Twenty-eight of these sheets, stacked 9.8 mm high, form the core of a 24-coil motor; that makes 140,000 sheets a year. Measured from the motor's axis, the stack slides over a tube of 22.96 mm diameter with a flat at 11.22 mm, which must fix its angle, and 22 magnets turn round it on an inner diameter of 35.56 mm. Each tooth carries 30 µWb, alternating at 161 Hz, and 30 turns of 0.24 mm wire over 0.1 mm of insulation, and the magnets' reaction of 0.25 N m passes into the tube.

Flux at 161 Hz calls for thin electrical steel: 9.8 mm over 28 sheets gives 0.35 mm, a stock gauge. At 140,000 a year a progressive die pays for itself.

The rim is 35 mm across, which leaves a 0.28 mm air gap. Teeth 1.7 mm wide carry 30 µWb / (1.7 × 9.8 mm²) = 1.8 T, about as much as I want in this steel. Behind them the yoke is 1.25 mm deep and takes half the flux, at 1.2 T.

Two coil sides share a slot: 60 wires, or 2.7 mm² of copper, fill about a third of it. The mouth is 1.1 mm wide, so the wire passes easily, while the tooth tips spread to gather flux. Slot corners have a 0.25 mm radius, which spares the punch and helps the insulation cover them.

The bore is 23 mm with a flat at 11.3 mm, so no sheet can spin on the tube. The flat alone does not fix the angle, though: its 0.08 mm of play lets a sheet turn 2° either way, or 0.6 mm at the rim. So the sheets must be lined up by their slots while they are bonded into a stack, and the stack held at its angle while it is bonded to the tube. Over 23 mm diameter and 9.8 mm height, 0.25 N m loads that bond with only 0.03 MPa.

The part in FreeCAD (millimetres):

```python
"""Stator lamination."""

import math
import FreeCAD as App
import Part
from FreeCAD import Vector

SLOTS = 24
STATOR_D, STATOR_BORE, STATOR_FLAT = 35, 23, 11.3
SHEET_T = 0.35
SLOT_ROOT, TOOTH_W, TOOTH_END, SHOE_ROOT, SLOT_MOUTH, SLOT_R = 12.75, 1.7, 16.5, 16.85, 1.1, 0.25
TOOTH_PITCH = 360 / SLOTS
CUT = 1  # the cutters run past both faces of the sheet


def polar(radius, angle, z=0):
    return Vector(radius * math.cos(math.radians(angle)), radius * math.sin(math.radians(angle)), z)


def slot_corners():
    """One slot about +x as (x, y): root, the end of the tooth's flank, the shoe, and the mouth beyond the rim."""
    half = math.radians(TOOTH_PITCH / 2)
    root_y = SLOT_ROOT * math.tan(half) - TOOTH_W / 2 / math.cos(half)
    flank = polar(TOOTH_END, TOOTH_PITCH / 2) + polar(TOOTH_W / 2, TOOTH_PITCH / 2 - 90)
    side = [(SLOT_ROOT, root_y), (flank.x, flank.y), (SHOE_ROOT, SLOT_MOUTH / 2), (STATOR_D / 2 + 0.4, SLOT_MOUTH / 2)]
    return [(x, -y) for x, y in side] + side[::-1]


def make_slot():
    points = [Vector(x, y, -CUT) for x, y in slot_corners()]
    outline = Part.makePolygon(points + points[:1])
    slot = Part.Face(outline).extrude(Vector(0, 0, SHEET_T + 2 * CUT))
    upright = [e for e in slot.Edges if e.BoundBox.ZLength > SHEET_T]
    return slot.makeFillet(SLOT_R, upright)


def make_bore():
    # the flat keeps every sheet within 2 degrees on the tube; bonding fixes the angle
    height = SHEET_T + 2 * CUT
    bore = Part.makeCylinder(STATOR_BORE / 2, height, Vector(0, 0, -CUT))
    beyond_flat = Part.makeBox(STATOR_BORE, STATOR_BORE, height + 2 * CUT,
                               Vector(STATOR_FLAT, -STATOR_BORE / 2, -2 * CUT))
    return bore.cut(beyond_flat)


slot = make_slot()
slots = [slot.rotated(Vector(0, 0, 0), Vector(0, 0, 1), i * TOOTH_PITCH) for i in range(SLOTS)]

lamination = Part.makeCylinder(STATOR_D / 2, SHEET_T)
lamination = lamination.cut(make_bore())
lamination = lamination.cut(slots)

result = lamination
Part.show(result)
```
